A motor stands over a gearbox, and one piece must link their two shafts. Both shaft ends have hollow involute splines of module 1 with 14 teeth and a pressure angle of 20°. The sockets' teeth reach in to a diameter of 12 mm in the lower one and 11.9 mm in the upper. Measured up from the ledge at the bottom of the lower spline, the lower socket opens at 19 mm, the upper one begins at 21 mm, and its spline ends at 49 mm. The axes may lie 0.4 mm apart. The link turns at 3,000 rpm in grease and carries 20 Nm whenever the brake grips, in either direction. It must go in without tools as the motor is lowered, 400 times a year.

Two axes 0.4 mm apart would load a rigid coupling's bearings, so this shaft floats and leans. It has 12 mm of teeth at each end of a 48 mm length, which leaves 1 mm of end play. The middles of the toothed ends are 36 mm apart, so 0.4 mm of offset is a lean of 0.64°. The backlash is 0.25 mm, or 0.21 mm at the sockets' tooth tips. The teeth are 14 mm long there, with their run-outs, so it allows 0.86°; much longer teeth would bind. Its price is 2° of free turn at each end when the torque reverses.

The sockets' tooth tips set the depth of its gaps. At the usual 1.25 mm below the pitch circle and a backlash of 0.15 mm, the flanks would begin at a diameter of 12.4 mm, above the root fillets, and the sockets' tooth tips reach further in: they would foul the fillets by 0.02 mm in the upper socket and have no play in the lower. So the gaps go 1.6 mm deep, the flanks begin at 11.7 mm, and the tips have 0.1 mm of room on each side. A standard hob cuts this when it is fed in 0.35 mm deeper, which also gives the backlash: 2 x 0.35 x tan 20° = 0.25 mm.

Between them the shaft is 10.5 mm thick, just under the tooth roots at 10.8 mm, so the hob runs out freely. At 20 Nm the waist sees 16 x 20,000 / (π x 10.5³) = 88 MPa in shear. The leaning teeth rub at every turn, which is why I take 16MnCr5, turned, hobbed and case-hardened. Chamfers of 1 mm at the ends help it find the sockets.

The part in CadQuery (millimetres):

```python
"""Quill. A short shaft with a spline at each end, packed with grease in the sockets of motor and pinion."""

import math
import cadquery as cq

SPLINE = {"module": 1, "teeth": 14, "backlash": 0.25, "depth": 1.6}  # involute; the backlash lets the quill lean by 0.86 degrees, and the depth keeps the root fillets clear of the sockets' tooth tips
QUILL_L = 48
QUILL_TEETH_L = 12
QUILL_WAIST = 10.5


def tooth_gap(module, teeth, shift, backlash, depth=1.25):
    """The gap between two involute teeth, toward +x, as the hob leaves it; its depth below the pitch circle is in modules."""
    pitch_r, pressure = module * teeth / 2, math.radians(20)
    base, root, tip = pitch_r * math.cos(pressure), pitch_r + module * (shift - depth), pitch_r + module * (shift + 1.2)
    involute = lambda angle: math.tan(angle) - angle
    gap = (math.pi / 2 - 2 * shift * math.tan(pressure)) / teeth + backlash / 2 / pitch_r
    half = lambda r: gap - involute(pressure) + involute(math.acos(min(base / r, 1)))
    at = lambda r, angle: (r * math.cos(angle), r * math.sin(angle))
    blend = (0.3 + 2 / teeth - max(shift, 0) / 3) * module
    radii = [root + blend + (tip - root - blend) * k / 6 for k in range(7)]
    floor = half(radii[0]) - 1.05 * blend / root
    flank = [at(r, half(r)) for r in radii]
    return (
        cq.Workplane("XY")
        .moveTo(root * math.cos(floor), 0)
        .lineTo(*at(root, floor))
        .tangentArcPoint(flank[0], relative=False)
        .spline(flank[1:], includeCurrent=True)
        .lineTo(flank[-1][0], 0)
        .mirrorX()
    )


def quill_section():
    """The half section (radius, height) of the quill."""
    tip, waist = SPLINE["module"] * (SPLINE["teeth"] / 2 + 1), QUILL_WAIST / 2
    end = [(0, 0), (tip - 1, 0), (tip, 1), (tip, QUILL_TEETH_L), (waist, QUILL_TEETH_L + tip - waist)]
    return cq.Workplane("XZ").polyline([*end, *[(r, QUILL_L - z) for r, z in reversed(end)]]).close()


gap = tooth_gap(SPLINE["module"], SPLINE["teeth"], 0, SPLINE["backlash"], depth=SPLINE["depth"]).extrude(QUILL_L)
gaps = cq.Workplane("XY").polarArray(0, 0, 360, SPLINE["teeth"]).eachpoint(lambda loc: gap.val().moved(loc))

quill = quill_section().revolve(360, (0, 0), (0, 1)).cut(gaps)

result = quill
```
